In a 2 L benchtop fermenter this ring stands on three rods and carries the glass vessel by its lip, through steam at 121 °C. From the vessel's axis, the rods' M5 studs stand on radius 76 mm at 102°, 222° and 342°; there too, at 58°, 148°, 238° and 328°, M5 cap screws come up from below and pull a 164 mm upper ring onto 3 mm spacers. The vessel comes in from above: its jacket is 126 mm across, its lip 137 mm and 9 mm thick on a 1 mm cushion, and its 14 mm hose nipples reach radius 84 at 80°; a 5 mm O-ring between the lip and a 3.2 mm groove in the upper ring wants a fifth of squeeze, glass and liquids weigh at most 5 kg, 0.4 bar acts over 110 mm, and 200 are needed a year.

The vessel has to drop in from above and hang by its lip. So the bore is 128 mm, 1 mm clear of the jacket all round, and a 139 mm recess above it forms the ledge for cushion and lip. An 18 mm gap cut right through one side lets the nipples pass.

The ledge lies 7.7 mm below the top face. Spacers and groove add 6.2 mm, the lip and the cushion, pressed to 0.9 mm, take 9.9 mm, and 4 mm remains for the 5 mm O-ring: a fifth of squeeze, whatever the bolt torque.

Pressure pushes the lip down with 0.04 × π × 55² = 380 N, and the weight adds at most 50 N. Round the ledge that is 1 N/mm on a 3.3 mm lever, and at 3.3 mm thickness about 2 MPa, little even with the O-ring's push added.

The ring is turned from a laser-cut blank. 304 is enough, since it bears steam and the culture never touches it. Recesses 5.2 mm deep take the screw heads and leave 5.8 mm of metal over them.

The part in build123d (millimetres):

```python
"""Support ring."""

from build123d import *

UP = (Align.CENTER, Align.CENTER, Align.MIN)
CUT = Mode.SUBTRACT
EDGE = 0.5
CLEAR = {3: 3.4, 4: 4.5, 5: 5.5, 6: 6.6}  # clearance holes for metric screws, by thread size
BOLT_R, ROD_AT, STUD_AT = 76, (102, 222, 342), (58, 148, 238, 328)
RING_D = 164
SUPPORT_T = 11
SUPPORT_BORE = 128
SEAT_D = 139
SEAT_Z = 3.3
SUPPORT_GAP = 18  # lets the jacket's nipples pass
STUD_SINK_D, STUD_SINK = 9.5, 5.2
NIPPLE_AT = 80


def rod(d, z0, z1, mode=Mode.ADD):
    with Locations((0, 0, z0)):
        Cylinder(d / 2, z1 - z0, align=UP, mode=mode)


def bore(d, z0, z1):
    rod(d, z0, z1, CUT)


def block(w, h, z0, z1, at=(0, 0), mode=Mode.ADD):
    with Locations((*at, z0)):
        Box(w, h, z1 - z0, align=UP, mode=mode)


def bevel(piece, d, z, size=EDGE):
    """Chamfers the round edge of that diameter and height."""
    rims = piece.edges().filter_by(GeomType.CIRCLE)
    chamfer([e for e in rims if abs(2 * e.radius - d) < 0.01 and abs(e.arc_center.Z - z) < 0.01], size)


def around(r, angle, z=0):
    return Rot(0, 0, angle) * Pos(r, 0, z)


with BuildPart() as ring:
    rod(RING_D, 0, SUPPORT_T)
    for z in (0, SUPPORT_T):
        bevel(ring, RING_D, z)
    bore(SUPPORT_BORE, 0, SUPPORT_T)
    bore(SEAT_D, SEAT_Z, SUPPORT_T)
    with Locations(*[around(BOLT_R, a) for a in ROD_AT]):
        bore(5, 0, SUPPORT_T)
    with Locations(*[around(BOLT_R, a) for a in STUD_AT]):
        bore(CLEAR[5], 0, SUPPORT_T)
        bore(STUD_SINK_D, 0, STUD_SINK)
    with Locations(around(BOLT_R, NIPPLE_AT)):
        block(40, SUPPORT_GAP, 0, SUPPORT_T, mode=CUT)

result = ring.part
```
